The cover closes the top and upper front of an outdoor electrical box and keeps driven rain out, yet one electrician must take it off with hand tools while the box hangs on a wall. From the ground under the box's centre: the body is 268 mm wide and 108 mm deep, its top is at 388.5 mm, and its fixed lower front ends at 180 mm. The wall is 61.5 mm behind centre. M5 screws go in at 113 mm each side: two vertical, 44 mm behind centre, and two horizontal in the front at 166 mm height. Three indicator lamps for 12.7 mm panel holes sit in a column 103 mm left of centre, at 211, 235 and 259 mm. A window over them has six 3 mm pegs, placed from the middle lamp at 41.5 mm above and below, and at 14.5 mm to each side, 17 mm up and down. 2,000 covers are made a year.

Rain lands on the top front edge, so there I want a bend and no joint. Top and front are one L-shaped sheet of 1.5 mm DC01, laser-cut, bent and powder-coated.

Its lower edge is at 160 mm and laps the fixed front by 20 mm. Skirts 17 mm deep hang over the sides with 1.5 mm of play and over the back with 1 mm. The rear skirt stays 5 mm off the wall. Skirt corners are mitred in front and half-lapped behind, for tack-welding and sealing.

The front screws sit in slots open at the bottom, so they need only slackening. With the top screws out, lifting 17 mm frees the rear skirt, which overlaps the back by 15.5 mm, and the cover draws forward.

Lamp holes are cut at 12.9 mm, because 80 µm of powder on the wall of the hole brings them to 12.7 mm. Peg holes are 3.8 mm, for the coat and the window's expansion.

The model, in CadQuery:

```python
"""Cover. With the top screws out and the front ones slackened, it lifts off with its lamps."""

import cadquery as cq

T, BEND_R = 1.5, 1.5
CORNER = T + BEND_R
EDGE_BREAK = 0.3  # every laser-cut blank is brushed; the break is drawn only where a hand meets it
WIDTH, DEPTH, HEIGHT = 268, 108, 388.5
SIDE, BACK, FRONT = WIDTH / 2, DEPTH / 2, -DEPTH / 2
SKIRT, COVER_EDGE, SEAM = 17, 160, 0.3
COVER_SIDE, COVER_BACK, COVER_FRONT, COVER_TOP = SIDE + CORNER, BACK + 1 + T, FRONT - T, HEIGHT + T
SCREW_X, SCREW_Y, SCREW_Z, SCREW_HOLE = (-113, 113), 44, 166, 6.6
WINDOW_X, WINDOW_Z = -103, 235
PEGS = [(0, -41.5), (0, 41.5), *[(x, y) for x in (-14.5, 14.5) for y in (-17, 17)]]
PEG_HOLE = 3.8  # leaves room for the coat and for the window's expansion
LAMP_HOLE = 12.9
LAMP_Y = (24, 0, -24)

M = T / 2
SKIRT_EDGE = COVER_TOP - SKIRT


def block(x, y, z):
    """Block between the given limits along each axis."""
    return cq.Workplane("XY", origin=(x[0], y[0], z[0])).box(
        x[1] - x[0], y[1] - y[0], z[1] - z[0], centered=False
    )


def bent(outside, inside, bends):
    """Sheet bent to a channel, between an outside and an inside block."""
    return outside.edges(bends).fillet(CORNER).cut(inside.edges(bends).fillet(BEND_R))


def on_cut_outline(edge):
    """Whether an edge runs along the lower cut outline of the sheet, not across its thickness."""
    c = edge.Center()
    at_bottom = c.z < COVER_EDGE + SEAM
    on_skirt = c.y > COVER_FRONT + SKIRT - SEAM and c.z < SKIRT_EDGE + SEAM
    return edge.Length() > T + SEAM and (at_bottom or on_skirt)


def cover_openings():
    """Holes for the lamps and the window's pegs, and the two open screw slots."""
    front = cq.Workplane("XZ", origin=(0, FRONT, 0))
    lamps = front.pushPoints([(WINDOW_X, WINDOW_Z + y) for y in LAMP_Y]).circle(LAMP_HOLE / 2).extrude(T)
    pegs = (
        front.pushPoints([(WINDOW_X + x, WINDOW_Z + y) for x, y in PEGS])
        .circle(PEG_HOLE / 2)
        .extrude(T)
    )
    slots = (
        front.pushPoints([(x, COVER_EDGE) for x in SCREW_X])
        .slot2D(2 * (SCREW_Z - COVER_EDGE) + SCREW_HOLE, SCREW_HOLE, 90)
        .extrude(T)
    )
    return lamps, pegs, slots


outer_x = (-COVER_SIDE, COVER_SIDE)
inner_x = (T - COVER_SIDE, COVER_SIDE - T)
flat_x = (CORNER - COVER_SIDE, COVER_SIDE - CORNER)

# top with the side skirts
top_y = (COVER_FRONT + CORNER, COVER_BACK - CORNER)
top = bent(
    block(outer_x, top_y, (SKIRT_EDGE, COVER_TOP)),
    block(inner_x, top_y, (SKIRT_EDGE, COVER_TOP - T)),
    "|Y and >Z",
)

# front with the side skirts
front_z = (COVER_EDGE, COVER_TOP - CORNER)
front = bent(
    block(outer_x, (COVER_FRONT, COVER_FRONT + SKIRT), front_z),
    block(inner_x, (FRONT, COVER_FRONT + SKIRT), front_z),
    "|Z and <Y",
)

# the side skirts meet in a mitre
mitre = (
    cq.Workplane("YZ", origin=(0, COVER_FRONT + CORNER, COVER_TOP - CORNER))
    .transformed(rotate=(0, 0, -45))
    .rect(3 * SKIRT, SEAM)
    .extrude(COVER_SIDE, both=True)
)

# front, top and rear skirt
profile = bent(
    block(flat_x, (COVER_FRONT, COVER_BACK), (COVER_EDGE, COVER_TOP)),
    block(flat_x, (FRONT, COVER_BACK - T), (COVER_EDGE, COVER_TOP - T)),
    "|X and >Z",
).cut(block(flat_x, (BACK, COVER_BACK), (COVER_EDGE, SKIRT_EDGE)))

cover = top.union(front).cut(mitre).union(profile)

# at the rear they meet in a half lap
lap_z = (SKIRT_EDGE, COVER_TOP - CORNER - SEAM)
lap_y = (COVER_BACK - M - CORNER, COVER_BACK - M)
cover = (
    cover.union(block((T + SEAM - COVER_SIDE, COVER_SIDE - T - SEAM), (COVER_BACK - T, COVER_BACK), lap_z))
    .union(block((-COVER_SIDE, T - COVER_SIDE), lap_y, lap_z))
    .union(block((COVER_SIDE - T, COVER_SIDE), lap_y, lap_z))
)

cover = cover.edges().filter(on_cut_outline).chamfer(EDGE_BREAK)

screw_holes = (
    cq.Workplane("XY", origin=(0, 0, COVER_TOP))
    .pushPoints([(x, SCREW_Y) for x in SCREW_X])
    .circle(SCREW_HOLE / 2)
    .extrude(-T)
)
cover = cover.cut(screw_holes)
for opening in cover_openings():
    cover = cover.cut(opening)

result = cover
```
